Under the back rail of a sorting robot hangs a box for two cameras and a circuit board; this is its fixed half. Take x and y from the middle of its back, and z forward from the back's outer face. Two M8 bolts go up into the rail at x ±75, z 16.5, and must be reachable from below. The board stands on M3 posts at x −96 and −28, y ±32. A camera bracket takes M3 screws at x −4 and 37, y 11, and the 14 mm lenses pass through the bottom below those points at z 20, tilted 30° so that they look down and toward the back. A removable cover, 218 mm inside and 105 mm high, screws on at both ends at y ±30, z 12, its front 58 mm from the back. Three cables leave at the back and one lead at the top. It is dusty, and the electronics give off a few watts. 20 a year.

Board and cameras mount on the back, so I keep the back, top and bottom in one piece and leave the front open for the fitter.

It is 2 mm DC01, laser-cut with all its holes and bent four times, which needs no tooling. The tray is 217.4 mm long, 0.3 mm short of the cover at each end, and its walls are 56 mm deep. That leaves 2 mm before the cover's front for a foam seal. Low tabs, 22 mm high, close the foot of each end and hold M3 clinch nuts for the cover.

The 9 mm bolt holes go through top and bottom in line, so a key reaches the bolts from below. The lenses look out through 19.5 × 15 mm slots. Three narrow vents are also in the bottom, where falling dust can't enter. Cable holes are 10 mm with flats at 9 mm, so a strain relief can't turn. Powder coat covers all but the clinch holes and a 16 mm ring round each bolt hole inside the top, where the bolt's 14 mm head must bear on bare steel to earth the box to the rail.

CAD program (CadQuery, mm):

```python
"""Box tray."""

import cadquery as cq

CLEAR = {3: 3.4, 4: 4.5, 5: 5.5, 8: 9, 12: 13}
BOX_L = 222
BOX_H = 105
BOX_D = 60
BOX_T = 2
BOX_PLAY, BOX_TAB, BOX_SCREWS, BOX_SCREW_Z = 0.3, 22, 60, 12
BOX_BOLTS, BOX_AXIS = 150, 16.5
TRAY_L, TRAY_D = BOX_L - 2 * (BOX_T + BOX_PLAY), BOX_D - 2 * BOX_T
CAMERAS = (-4, 37)
LENS_Z, LENS_SLOT = 20, (19.5, 15)
MOUNT_SCREW_Y = 11
VENTS, VENT_W, VENT_L, VENT_Z = (88, 94, 100), 3, 20, 40
CLINCH_HOLE = 4.2
BUSHING_HOLE = 10
BUSHING_FLATS = 9
BACK_BUSHINGS = [(27, 39), (68, 39), (92, 16)]
TOP_BUSHING = (-26, 47)
BOARD_X = -62
BOARD_HOLES = (68, 64)

BOARD_POSTS = [(BOARD_X + i * BOARD_HOLES[0] / 2, j * BOARD_HOLES[1] / 2) for i in (-1, 1) for j in (-1, 1)]
MOUNT_SCREWS = [(x, MOUNT_SCREW_Y) for x in CAMERAS]
COVER_SCREWS = [(side * BOX_SCREWS / 2, BOX_SCREW_Z) for side in (-1, 1)]


def channel(width, height, plane):
    """A U of the box's sheet, open toward +y, bent at a radius of one thickness."""
    return (
        cq.Workplane(plane)
        .moveTo(-width / 2, height)
        .vLineTo(2 * BOX_T)
        .tangentArcPoint((2 * BOX_T, -2 * BOX_T))
        .hLineTo(width / 2 - 2 * BOX_T)
        .tangentArcPoint((2 * BOX_T, 2 * BOX_T))
        .vLineTo(height)
        .hLineTo(width / 2 - BOX_T)
        .vLineTo(2 * BOX_T)
        .tangentArcPoint((-BOX_T, -BOX_T))
        .hLineTo(-width / 2 + 2 * BOX_T)
        .tangentArcPoint((-BOX_T, BOX_T))
        .vLineTo(height)
        .close()
    )


def bushing_cutter(workplane, places):
    """Round holes with two flats, one sheet deep."""
    flats = workplane.pushPoints(places).rect(2 * BUSHING_HOLE, BUSHING_FLATS).extrude(BOX_T)
    return workplane.pushPoints(places).circle(BUSHING_HOLE / 2).extrude(BOX_T).intersect(flats)


tray = channel(BOX_H, TRAY_D, "YZ").extrude(TRAY_L / 2 - 2 * BOX_T, both=True)
tray = tray.union(channel(TRAY_L, BOX_TAB, "XZ").extrude(BOX_H / 2 - 2 * BOX_T, both=True))
for side in (-1, 1):
    wall = cq.Workplane("XY", origin=(0, side * (BOX_H - BOX_T) / 2, 3 * BOX_T)).box(
        TRAY_L, BOX_T, TRAY_D - 3 * BOX_T, centered=(True, True, False)
    )
    tray = tray.union(wall)

for places, diameter in ((BOARD_POSTS, CLINCH_HOLE), (MOUNT_SCREWS, CLEAR[3])):
    tray = tray.cut(cq.Workplane("XY").pushPoints(places).circle(diameter / 2).extrude(TRAY_D, both=True))

# bolts above, and the way of their key below
tray = tray.cut(
    cq.Workplane("XZ")
    .pushPoints([(side * BOX_BOLTS / 2, BOX_AXIS) for side in (-1, 1)])
    .circle(CLEAR[8] / 2)
    .extrude(BOX_H, both=True)
)
tray = tray.cut(
    cq.Workplane("XZ").pushPoints([(x, LENS_Z) for x in CAMERAS]).slot2D(*LENS_SLOT, angle=90).extrude(BOX_H)
)
tray = tray.cut(
    cq.Workplane("XZ").pushPoints([(x, VENT_Z) for x in VENTS]).slot2D(VENT_L, VENT_W, angle=90).extrude(BOX_H)
)

tray = tray.cut(bushing_cutter(cq.Workplane("XY"), BACK_BUSHINGS))
tray = tray.cut(bushing_cutter(cq.Workplane("XZ", origin=(0, BOX_H / 2, 0)), [TOP_BUSHING]))

tray = tray.cut(cq.Workplane("YZ").pushPoints(COVER_SCREWS).circle(CLINCH_HOLE / 2).extrude(TRAY_L, both=True))

result = tray
```
